At the tip of a drilling boom, a knuckle swings the drill feed 35° each way. It has two equal level plates, 63.5 mm apart; design one.

Datum is the swing pin's axis. A hub of 101.6 mm diameter passes through both plates there. The face of a round flange, 240 mm across, lies 100 mm ahead, centred on the pin and midway between the plates; each plate must join it. The swing cylinder's 40 mm pin is 20 mm ahead and 220 mm to the left. That pin is kept from turning by an M10 bolt, 33 mm from its centre.

The cylinder pushes nearly fore and aft, with 223 kN at its safety valve's setting, shared by the two plates. Rock dust and water are everywhere. The series takes 120 plates a year.

Each plate carries 111 kN at the cylinder's pin, 220 mm off centre, so it is a deep lever in its own plane. I use 19 mm S355, laser-cut and welded to the hub and flange. The pin holes are then bored in line, so that both plates agree.

The front edge is straight and 210 mm wide. At the plate's height the flange is about 217 mm wide, which leaves a ledge for the weld. Round ends of 75 mm radius at the hub and 48 mm at the cylinder's pin are joined by tangents.

The lever is weakest where it leaves the flange. There it is about 154 mm wide: 111 kN × 115 mm / 75,300 mm³ = 170 MPa, half of the steel's yield. The pin hole bears 111 kN / (40 × 19 mm) = 146 MPa.

The hub's hole has 0.4 mm of weld gap. The keeper bolt's thread lies toward the hub, where the metal is widest.

CAD program (build123d, mm):

```python
"""Knuckle plate. The swing pin's axis stands at x = -350, y = 0. x runs to the rear, y to the right, and z up from the plate's lower face."""

import math
from collections import namedtuple
from build123d import *

Round = namedtuple("Round", "u v r")  # an outline runs round this centre; a negative radius is a hollow
T19 = 19.05
RAM_PIN = 40
KEEPER = 10
KEEPER_OUT = 13
WELD_GAP = 0.4
BOSS_D = 101.6
BOSS_HOLE = BOSS_D + WELD_GAP
YAW_PIVOT = (-350, 0)
YAW_ROD = (-370, -220)
FLANGE_X = -450
KNUCKLE = [(FLANGE_X, 105), (FLANGE_X, -105), Round(*YAW_ROD, 48), Round(*YAW_PIVOT, 75)]
CUT = Mode.SUBTRACT


def outline(corners, mode=Mode.ADD):
    """A closed outline through corners (u, v), filleted corners (u, v, radius) and Round centres."""
    centres = [Vector(c[0], c[1]) for c in corners]
    ahead = centres[1:] + centres[:1]
    hand = math.copysign(1, sum(a.cross(b).Z for a, b in zip(centres, ahead)))
    radii = [hand * c.r if isinstance(c, Round) else 0 for c in corners]
    ways = [(b - a).normalized().rotate(Axis.Z, -math.degrees(math.asin((s - r) / (b - a).length))) for a, b, r, s in zip(centres, ahead, radii, radii[1:] + radii[:1])]
    ends, edges = [], []
    for corner, centre, r, before, after in zip(corners, centres, radii, ways[-1:] + ways, ways):
        if r:
            start, end = (centre + Vector(way.Y, -way.X) * r for way in (before, after))
        else:
            setback = corner[2] * math.tan(math.radians(before.get_angle(after)) / 2) if len(corner) > 2 else 0
            start, end = centre - before * setback, centre + after * setback
        if (end - start).length > 1e-6:
            edges.append(Edge.make_tangent_arc(start, before, end))
        ends.append((start, end))
    edges += [Edge.make_line(a[1], b[0]) for a, b in zip(ends, ends[1:] + ends[:1])]
    add(Face(Wire(edges)), mode=mode)


def holes(d, *spots):
    with Locations(*spots):
        Circle(d / 2, mode=CUT)


def pin_hole(d, at, *keepers):
    """A pin's hole, and the thread for the bolt through the pin's flange, so many degrees round."""
    holes(d, at)
    holes(KEEPER, *(Vector(*at) + Vector(d / 2 + KEEPER_OUT, 0).rotate(Axis.Z, angle) for angle in keepers))


with BuildPart() as plate:
    with BuildSketch():
        outline(KNUCKLE)
        holes(BOSS_HOLE, YAW_PIVOT)
        pin_hole(RAM_PIN, YAW_ROD, 90)
    extrude(amount=T19)

result = plate.part
```
